A small toy gearbox needs its lid. The box sits in a robot's boot; a motor drives a wheel axle through three loose double gears.

Use s along the straight line from axle to motor, n upward across it, and u out from the boot's seam (mm).

- The case's rim is at u = 10.5. Its wall runs 8.7 to 9.9 from the gear line, and it has 1.8 bores at (36.5, 12.7) and (-7, 10.6).
- Double gears at s = 10.5, 21 and 31.5 are 16.8 across; their outer faces are at u = 12.5, 14.8 and 17.1.
- They turn on 1.5 × 10 mm parallel pins (ISO 2338, so 9.75 to 10.25 long) that end at u = 16, 18.4 and 18.4. The case's bores leave 0.05 below their inner ends.
- The motor's pinion at s = 42 is under 7 across and ends at u = 17.1. It needs about 0.7 of end play.
- A 2.5 mm axle passes out at s = 0.
- Room: the boot has a boss at u = 14.2 over the axle, and its wall is near u = 19.4 beside the middle gear.
- The most loaded pin carries about 9 N. Grease inside.
- 100,000 a year.

The lid has to hold three pins upright and keep each gear at its own level, in a boot with little width to spare. It is injection-moulded ABS with a 1.2 mm wall.

It is stepped to save width. Over the axle it is only 14.0 mm out, 0.2 mm inside the boot's boss; from the middle gear to the motor it rises to 18.5 mm. A round well over the pinion goes in to u = 17.9, which leaves 0.8 mm of end play.

The pins' outer ends sit in 1.54 mm bores, backed by small bosses outside. The tallest ends at u = 19.35, just inside the boot's wall. If this end took all 9 N on about 3.2 mm of pin, the pressure would be 9 / (1.5 × 3.2) = 1.9 MPa. The middle gear lies lower than the roof above it, so a boss comes down to 0.15 mm from its face and keeps it in mesh.

The pin bores are deep enough for the longest pin. They end at u = 16.25, 18.65 and 18.65, so case and lid leave 10.3 mm for a pin that may be 10.25 mm long. With bores 0.2 mm shallower there would be only 10.1 mm, and such a pin would hold the lid 0.15 mm off its rim. 0.7 mm of ABS stays behind each bore.

Two ears, 1.3 mm thick, take the screws. The axle passes a 2.7 mm hole.

The model, in CadQuery:

```python
"""Right gear cover.

It is drawn on the plane of the gear train, with u along -Z from the boot's seam at Z = 0.
The axle is at X 7, Y 13, and s runs from there at 172 degrees to X.
"""

import math
import cadquery as cq

RIB_DRAFT = 0.6
PLAY = 0.2
BOSS_D = 4.8
CLEAR_D = 2.6
MODULE = 0.5
PINION_TEETH = 10
WHEEL_TEETH = 32
CENTRES = MODULE * (PINION_TEETH + WHEEL_TEETH) / 2
TYRE_D = 26
AXLE, TRAIN_ANGLE = (7, TYRE_D / 2), 172
AXLE_D = 2.5
CASE_SEAM = 10.5
CASE_T = 1.2
CASE_R = 8.7
CASE_EAR = 1.3
GEAR_FACE, PINION_FACE, GEAR_U = 1.7, 2.9, (12.5, 10.2, 7.9)  # the three compound gears, from the motor on
GEAR_PIN, GEAR_PIN_U = (1.5, 10), (8.4, 8.4, 6)
COVER_ROOM, PINION_ROOM = (12.8, 17.3), (7.6, 17.9)  # the blister leaves the rotor its end play
CASE_SCREWS = ((36.5, 12.7), (-7, 10.6))

# places in the gearbox are (along, above), from the axle toward the motor
TRAIN = cq.Plane(
    origin=(*AXLE, 0),
    xDir=(math.cos(math.radians(TRAIN_ANGLE)), math.sin(math.radians(TRAIN_ANGLE)), 0),
    normal=(0, 0, -1),
)
MOTOR, GEAR_AXES = (4 * CENTRES, 0), [(k * CENTRES, 0) for k in (3, 2, 1)]


def tan(degrees):
    return math.tan(math.radians(degrees))


def level(u):
    """The plane of the train at a height u."""
    return cq.Workplane(TRAIN).workplane(offset=u)


def train_outline(first, last, radius, grow=0.0):
    """A slot round the gears between two places on the train, larger all round by grow."""
    size = 2 * (radius + grow)
    return (
        cq.Sketch()
        .push([((first + last) / 2, 0)])
        .rect(last - first + size, size)
        .reset()
        .vertices()
        .fillet(radius - 0.05 + grow)
    )


def prism(first, radius, tip, root, at):
    """A slot from a place on the train to the motor. It has its size at the level at, and widens toward its root."""
    lower, upper = [train_outline(first, MOTOR[0], radius, tan(RIB_DRAFT) * (at - u)) for u in (root, tip)]
    return level(root).placeSketch(lower, upper.moved(cq.Location((0, 0, tip - root)))).loft(ruled=True)


def post(place, d, tip, root, draft=RIB_DRAFT):
    """A round boss or core pin: d across at its tip, wider toward its root."""
    length = abs(root - tip)
    return cq.Solid.makeCone(
        d / 2,
        d / 2 + length * tan(draft),
        length,
        TRAIN.toWorldCoords((*place, tip)),
        TRAIN.zDir * math.copysign(1, root - tip),
    )


def hole(place, d, mouth, bottom, lead=0.2):
    """A cored hole with a lead-in at its mouth."""
    section = cq.Plane(origin=TRAIN.toWorldCoords((*place, mouth)), xDir=TRAIN.xDir, normal=TRAIN.yDir * -1)
    depth = bottom - mouth
    return (
        cq.Workplane(section)
        .polyline([(0, -0.1), (d / 2 + lead + 0.1, -0.1), (d / 2, lead), (d / 2, depth), (0, depth)])
        .close()
        .revolve(360, (0, 0), (0, 1))
    )


def case_ear(along, above):
    """A lug from the wall out to a screw."""
    start = max(along, 0)
    length = math.hypot(along - start, above) + 2.5
    lug = (
        cq.Sketch()
        .push([(length / 2, 0)])
        .rect(length, BOSS_D + 0.2)
        .reset()
        .vertices(">X")
        .fillet(2.4)
    )
    return (
        level(CASE_SEAM)
        .transformed(rotate=(0, 0, math.degrees(math.atan2(above, along - start))), offset=(start, 0, 0))
        .placeSketch(lug)
        .extrude(CASE_EAR)
    )


low, high = COVER_ROOM

# the outside
cover = (
    prism(0, CASE_R + CASE_T, low + CASE_T, CASE_SEAM, CASE_SEAM)
    .union(prism(2 * CENTRES, CASE_R + CASE_T - 0.04, high + CASE_T, CASE_SEAM, CASE_SEAM))
    .faces("<Z")
    .edges()
    .chamfer(0.9)
)
for screw in CASE_SCREWS:
    cover = cover.union(case_ear(*screw))
for place, pin in zip(GEAR_AXES, GEAR_PIN_U):
    cover = cover.union(post(place, 3.6, pin + GEAR_PIN[1] + 0.95, low + 0.5 if pin < 7 else high + 0.5))
cover = cover.union(post(MOTOR, PINION_ROOM[0] + 2 * CASE_T, PINION_ROOM[1] + CASE_T, high + 0.5))

# the room for the gears and the motor's pinion
cover = (
    cover.cut(prism(0, CASE_R, low, CASE_SEAM - 1, low))
    .cut(prism(2 * CENTRES, CASE_R - 0.04, high, CASE_SEAM - 1, high))
    .cut(post(MOTOR, *PINION_ROOM, high - 0.1))
)

# the middle gear's pillar
pillar_top = GEAR_U[1] + PINION_FACE + GEAR_FACE + 0.15
cover = cover.union(post(GEAR_AXES[1], 3.4, pillar_top, high + 0.1, 1))

# the bores
for place, top, pin in zip(GEAR_AXES, (high, pillar_top, low), GEAR_PIN_U):
    cover = cover.cut(hole(place, GEAR_PIN[0] + 0.04, top, pin + GEAR_PIN[1] + 0.25))  # a pin may be 0.25 too long
cover = cover.cut(level(CASE_SEAM - 1).pushPoints(CASE_SCREWS).circle(CLEAR_D / 2).extrude(4))
cover = cover.cut(hole((0, 0), AXLE_D + PLAY, low, low + 3))

result = cover
```
